A wearable frame carries a back module and two legs. This piece runs round behind the wearer's hips and joins them. One is needed a year.

Datum: the midpoint between the hip pins; x backward, y sideways.

- Hip pins at y = ±220. At each, a bearing bush 24.8 mm in diameter enters from the front along x. Its 28 mm collar ends at x = 30 and its tail at x = 88.
- An M6 bolt passes sideways through piece and bush at x = 80.
- Two sockets, 32 mm in diameter, are welded on top at x = 235, y = ±105. Their saddles fit a 28 mm round.
- Worst load: 270 N vertically at one hip pin, together with 40 N m about x from the leg's sideways stop.
- Keep at least 380 mm clear inside for the wearer, who steps in from the front.
- Indoor use.

Bush and saddles call for a round tube 28 mm outside with a 25 mm bore, so I take 28 × 1.5 precision tube in S235, which bends and welds well.

One length with two bends makes an open U, with no joint at the corners. The 70 mm bend radius leaves 135 mm straight at each end, enough for the bush to x = 88, and 300 mm straight across the back for both sockets. Clear width is 440 − 28 = 412 mm.

The worst section is beside a socket. There the load bends the tube with 270 × 0.099 + 40 = 67 N m and twists it with 270 × 0.235 = 63 N m. With a section modulus of 785 mm³ the combined stress is about 110 MPa, under half of yield.

The 6.1 mm bolt holes go through both side walls, near the neutral axis for vertical bending. They are drilled in a jig after bending, so that both ends match.

CAD program (build123d, mm):

```python
"""Hip hoop."""

from build123d import *

LEFT, RIGHT = -1, 1
HAND = {LEFT: "left", RIGHT: "right"}
TUBE = 28
TUBE_WALL = 1.5
HIP_Y, HOOP_BEND = 220, 70
FRAME_X = 235
NECK = 28
COLLAR = 2
TUBE_END = NECK + COLLAR
BUSH_BOLT_AT = 80
BUSH_BOLT_HOLE = 6.1
Y = Vector(0, 1, 0)


def drilled(holes):
    """Cutters for holes given as (mouth, direction, diameter, depth)."""
    return [Solid.make_cylinder(d / 2, depth, Plane(origin=at, z_dir=along)) for at, along, d, depth in holes]


HOOP_HOLES = [(Vector(BUSH_BOLT_AT, s * (HIP_Y + TUBE / 2), 0), -Y * s, BUSH_BOLT_HOLE, TUBE) for s in HAND]

with BuildPart() as part:
    with BuildLine():
        FilletPolyline((TUBE_END, -HIP_Y), (FRAME_X, -HIP_Y), (FRAME_X, HIP_Y), (TUBE_END, HIP_Y), radius=HOOP_BEND)
    with BuildSketch(Plane.YZ.offset(TUBE_END)), Locations((-HIP_Y, 0)):
        Circle(TUBE / 2)
        Circle(TUBE / 2 - TUBE_WALL, mode=Mode.SUBTRACT)
    sweep()
    add(drilled(HOOP_HOLES), mode=Mode.SUBTRACT)

result = part.part
```
